- Lifts one corner of a racing quadcopter. It turns anticlockwise seen from above.
- Datum: the motor's flat seat, 11.6 mm across, z up.
- An M5 shaft rises 11.7 mm above the seat. A flanged lock nut, 5 mm high with an 11.4 mm flange, must fit on it fully and is tightened to 0.6 N m.
- The neighbouring rotors' axes are 140 mm away and carry propellers of the same diameter.
- At the nose, the camera's hood comes within 69 mm of the axis, at the height of the blade tips.
- Lift: 15 N at about 27,000 rpm, with 0.176 N m available. In fast flight it reaches about 33,000 rpm.
- It strikes gates and ground, and is replaced often.
- 800 a year for new craft.

Diameter comes from the room there is: 132 mm leaves 8 mm between discs, but only 3 mm to the camera's hood, which sets the limit. Three blades share the lift, 5 N each.

Polycarbonate bends in a strike where a stiffer plastic would snap. The roots decide the strength. A blade of about 1.15 g at 28 mm mean radius pulls some 385 N at 33,000 rpm, so the section is 3.5 mm deep beside the hub, with a 1.2 mm fillet. I estimate 30 MPa there with lift added, to be tested. The blade thins to 0.9 mm at its tip. The trailing edge must be 0.75 mm, the least our moulds fill. The blade slopes there by up to 32 degrees, so an edge of 0.75 mm measured upright would be only 0.64 mm square to the blade, 0.11 mm too thin. `TRAILING_T` is therefore 0.9 mm upright, which gives 0.76 mm at the steepest place.

The hub is 6.3 mm high, so the nut still shows 0.4 mm of shaft. Three pockets from below core it out between the blades, so that it cools evenly. The gate is in the bore, which is then reamed to 5.04 mm, so no gate mark is left on a blade.

The model, in CadQuery:

```python
"""Propeller CCW. Seen from above it turns anticlockwise. The blades' thick roots blend into the hub, whose bore fits the M5 shaft."""

from math import hypot, radians, sin, sqrt
import cadquery as cq

BLADES, PROP_HUB_D, PROP_HUB_H, PROP_BORE, PROP_DRAFT = 3, 12.4, 6.3, 5.04, 0.6
POCKET_D, POCKET_L = 1.8, 4.6  # core the hub out from below, between the blades
CAMBER, ROOT_FILLET = 0.04, 1.2
TRAILING_T = 0.9  # measured upright; polycarbonate fills no edge under 0.75 square to the blade
BLADE_ROWS = [  # station, leading edge (across, height), trailing edge (across, height), thickness
    (3.2, (4.0, 4.6), (-3.6, 2.0), 4.0),
    (7.5, (5.4, 5.4), (-4.8, 1.2), 3.5),
    (13, (6.5, 6.2), (-6.0, 0.6), 2.5),
    (21, (7.7, 6.9), (-6.7, 0.55), 1.75),
    (31, (8.2, 6.9), (-6.0, 1.2), 1.4),
    (42, (7.6, 6.2), (-4.6, 2.2), 1.3),
    (52, (5.8, 5.3), (-3.5, 2.7), 1.2),  # the outer blade is as thin as fills
    (59, (3.7, 4.6), (-3.3, 2.9), 1.1),
    (63.5, (1.5, 4.0), (-3.7, 3.0), 1.0),
    (65.9, (-1.6, 3.4), (-4.0, 3.0), 0.8),  # the trailing edge brings the tip to 0.9
]


def camber_point(row, t, lift=0):
    """The point t of the way from a section's leading to its trailing edge, lifted off the camber line."""
    x, (y0, z0), (y1, z1), _ = row
    return cq.Vector(x, y0 + (y1 - y0) * t, z0 + (z1 - z0) * t + 4 * CAMBER * hypot(y1 - y0, z1 - z0) * t * (1 - t) + lift)


def blade_section(row):
    """An aerofoil with a round nose and tail, thickest just past a third of its chord at the root and just past three quarters at the tip."""
    half = lambda t: (row[3] - TRAILING_T * 0.6) * 1.3 * sqrt(t) * (1 - t) + TRAILING_T / 2 * sqrt(t)
    steps, reach = [k / 6 for k in range(-6, 7)], TRAILING_T / 2
    skin = cq.Edge.makeSpline(
        [camber_point(row, s * s, half(s * s) * (1 if s > 0 else -1)) for s in steps],
        parameters=[(s + 1) / 2 for s in steps],
    )
    start, end = skin.startPoint(), skin.endPoint()
    tail = cq.Edge.makeBezier([end, end + skin.tangentAt(1) * reach, start - skin.tangentAt(0) * reach, start])
    return cq.Wire.assembleEdges([skin, tail])


def hub_pockets():
    pin = cq.Solid.makeCone(POCKET_D / 2, POCKET_D / 2 - POCKET_L * sin(radians(PROP_DRAFT)), POCKET_L)
    return (
        cq.Workplane("XY")
        .polarArray((PROP_BORE + PROP_HUB_D) / 4, 180 / BLADES, 360, BLADES)
        .eachpoint(lambda loc: pin.moved(loc))
    )


lean, pockets = PROP_HUB_H * sin(radians(PROP_DRAFT)), hub_pockets()
blade = cq.Solid.makeLoft([blade_section(row) for row in BLADE_ROWS])
blades = cq.Workplane("XY").polarArray(0, 0, 360, BLADES).eachpoint(lambda loc: blade.moved(loc))
hub = cq.Workplane(
    obj=cq.Solid.makeCone(
        PROP_HUB_D / 2 + lean / 2,
        PROP_HUB_D / 2 - 3 * lean / 2,
        2 * PROP_HUB_H,
        cq.Vector(0, 0, -PROP_HUB_H / 2),
    )
).rotate((0, 0, 0), (0, 0, 1), 180 / BLADES)

propeller = (
    hub.union(blades)
    .edges("%BSPLINE")
    .filter(lambda edge: hypot(edge.Center().x, edge.Center().y) < PROP_HUB_D / 2)
    .fillet(ROOT_FILLET)
    .cut(cq.Workplane("XY").circle(PROP_HUB_D).extrude(-PROP_HUB_H))
    .cut(cq.Workplane("XY").workplane(offset=PROP_HUB_H).circle(PROP_HUB_D / 2 + ROOT_FILLET).extrude(PROP_HUB_H))
    .cut(cq.Workplane("XY").circle(PROP_BORE / 2).extrude(2 * PROP_HUB_H, both=True))
    .cut(pockets)
)

result = propeller
```
